Please design the plate that carries the running gear of a small classroom robot. Datum: plate centre, x to the rear.

- Four M3 posts stand on top at (±40, ±34).
- Two casters hang from M3 countersunk screws at x = -52, -29, 37.5 and 60.5, y = ±14.5. A caster can push up 8 N, as far forward as x = -55.5.
- Two gearboxes, 18.8 wide, lie against the underside at y = ±34. Each hangs between two flat brackets, 11 wide and 2.25 to 2.75 thick, that pass through the plate at x = 19; their 16 mm heads rest on top.
- Wheels of 68 mm turn about x = -1, 11.5 below the underside, with inner faces at y = ±49.6.
- On the same axis, 26 mm sensor discs, 3 thick, at y = ±18 rise 1.5 above the underside. A 14 x 6.4 light fork straddles each from above.

Pupils must see through it, and extra M3 holes change yearly. Stay within 170 mm. Indoors; 20,000 a year.

The plate must be clear and its holes change yearly, so I laser-cut it from 2.5 mm acrylic; a mould would need altering each time. Only the eight caster holes get a second step, a countersink.

A 140 mm disc leaves 5 mm of land outside the farthest countersink. It is cut in to a 90 mm waist over 77 mm of length, which clears the wheels' inner faces by 4.6 mm.

Each bracket pair gets a slot, 3.05 wide for the thickest bracket, and an edge notch. The 18.5 mm web between them locates the gearbox sideways. A cross-shaped opening at each disc takes disc and light fork.

The crosses and two small ovals leave 50.4 mm of width at x = -1. There the caster's push gives 8 x 54.5 / (50.4 x 2.5² / 6) = 8.3 MPa, under the 10 MPa I allow acrylic for lasting load. The thinnest sheet, 2.25 mm, reaches 10.3, and the openings' sharp corners raise that locally, so the plate is to be tested. Apart from the posts' four and the casters' eight, the M3 holes are for sensors, and a 17.5 mm hole passes cables.

The part in CadQuery (millimetres):

```python
"""Lower deck."""

import cadquery as cq

BOTH = (1, -1)
M3_HOLE = 3.3
COUNTERSINK_D = 5.5
CASE_HALF = 9.4
MOUNT_X = 20
CASTER_HOLES_X = 23
CASTER_HOLES_Y = 29
DECK_D, SHEET, SHEET_TOLERANCE = 140, 2.5, 0.25  # extruded acrylic to ISO 7823-2
AXLE_X = -1
MOTOR_Y = 34
POST_X, POST_Y = 40, 34
POSTS = [(a * POST_X, s * POST_Y) for a in (-1, 1) for s in BOTH]
FRONT_CASTER_X, REAR_CASTER_X = -40.5, 49
CASTER_POSTS = [(x + a * CASTER_HOLES_X / 2, s * CASTER_HOLES_Y / 2) for x in (FRONT_CASTER_X, REAR_CASTER_X) for a in (-1, 1) for s in BOTH]
BRACKET_X = AXLE_X + MOUNT_X
BRACKET_WIDTH = 11
BRACKET_PLAY = 0.3
WAIST, WAIST_LENGTH, EAR_R = 90, 77, 3
CABLE_HOLE_X, CABLE_HOLE_D = -20, 17.5
CROSS_Y, CROSS_LENGTH, CROSS_WIDTH, CROSS_ARM = 17.5, 19, 15, 7.6  # for a light fork 14 x 6.4 with a 5 slot
OVAL_Y, OVAL_LENGTH = 6.3, 4.8
SENSOR_HOLES = [(-66, 0), (-56.5, 0), (-65.5, 14.7), (-56, 19.5), (-61, 23.6), (-56.3, 33.8), (-50, 43), (48, 42.5), (56, 34), (54, 22)]


def mirrored(points):
    """The points and their twins on the other side of the centre line."""
    return sorted({(x, s * y) for x, y in points for s in BOTH})


deck = (
    cq.Workplane("XY")
    .circle(DECK_D / 2)
    .extrude(SHEET)
    .pushPoints(mirrored([(0, WAIST / 2 + DECK_D / 2)]))
    .rect(WAIST_LENGTH, DECK_D)
    .cutBlind(SHEET)
)
deck = deck.edges("|Z").filter(lambda e: abs(e.Center().y) > WAIST / 2 + 1).fillet(EAR_R)

# a slot and an edge notch for each pair of motor brackets: the web between them locates the gearbox, and they take the thickest sheet
thickest = SHEET + SHEET_TOLERANCE
deck = (
    deck.pushPoints(mirrored([(BRACKET_X, MOTOR_Y + s * (CASE_HALF + thickest / 2)) for s in BOTH]))
    .rect(BRACKET_WIDTH + BRACKET_PLAY, thickest + BRACKET_PLAY)
    .cutBlind(SHEET)
)

# crosses for the encoder discs and their light forks
crosses = mirrored([(AXLE_X, CROSS_Y)])
deck = (
    deck.pushPoints(crosses)
    .rect(CROSS_LENGTH, CROSS_ARM)
    .cutBlind(SHEET)
    .pushPoints(crosses)
    .rect(CROSS_ARM, CROSS_WIDTH)
    .cutBlind(SHEET)
)

deck = (
    deck.pushPoints(mirrored([(AXLE_X, OVAL_Y)]))
    .slot2D(OVAL_LENGTH, M3_HOLE, 90)
    .cutBlind(SHEET)
    .pushPoints([(CABLE_HOLE_X, 0)])
    .circle(CABLE_HOLE_D / 2)
    .cutBlind(SHEET)
    .pushPoints(POSTS + mirrored(SENSOR_HOLES))
    .circle(M3_HOLE / 2)
    .cutBlind(SHEET)
    .faces(">Z")
    .workplane(origin=(0, 0, SHEET))
    .pushPoints(CASTER_POSTS)
    .cskHole(M3_HOLE, COUNTERSINK_D, 90)
)

result = deck
```
